- Job: carries the lower bearing of a robot's steering column.
- Datum: the column's axis, at mid-height of this part.
- Column: 20 mm, in a flanged plastic bush that presses into a 23 mm bore. The bush's flange is 30 mm across and bears on the underside.
- Frame: a 22 mm steel cross tube, its axis 58 mm behind the datum, level with it and square to the column.
- Below: a 6 mm steel tongue that stops the steering joins this part on its centre line, from 24 mm behind the datum back to the tube.
- Load: 1.2 kN sideways at the bush, when a wheel strikes a stone.
- One a year.

A flat plate between bush and tube is all this needs. I cut it by laser from 6 mm S235, which welds to the tube and to the tongue.

Its straight rear edge lies 47 mm behind the column, where it just meets the tube (58 − 11). It is 44 mm wide, with 20 mm corners at the front. That leaves 10.5 mm of steel round the bore and a full seat for the 30 mm flange.

The side load bends the plate in its own plane, where it is stiff: 1.2 kN × 47 mm = 56 N m on 6 × 44² / 6 = 1,936 mm³, or 29 MPa at the tube. The bore is reamed to 23 mm, because a laser-cut edge is too rough and tapered for a press fit.

The part in FreeCAD (millimetres):

```python
"""Low column plate. Its origin is the column's axis at the underside, 3 mm below the brief's datum; x runs back and z up."""

import FreeCAD as App
import Part
from FreeCAD import Vector

TUBE_D = 22
THICK_T = 6
COLUMN_BUSH = (20, 23, 16.5, 30, 1.5)
COLUMN_REACH = 58

back = COLUMN_REACH - TUBE_D / 2
plate = Part.makeBox(back + 22, 44, THICK_T, Vector(-22, -22, 0))
corners = [e for e in plate.Edges if e.CenterOfMass.x < -21 and abs(e.CenterOfMass.y) > 21]
plate = plate.makeFillet(20, corners)
plate = plate.cut(Part.makeCylinder(COLUMN_BUSH[1] / 2, THICK_T + 2, Vector(0, 0, -1)))

result = plate
Part.show(result)
```
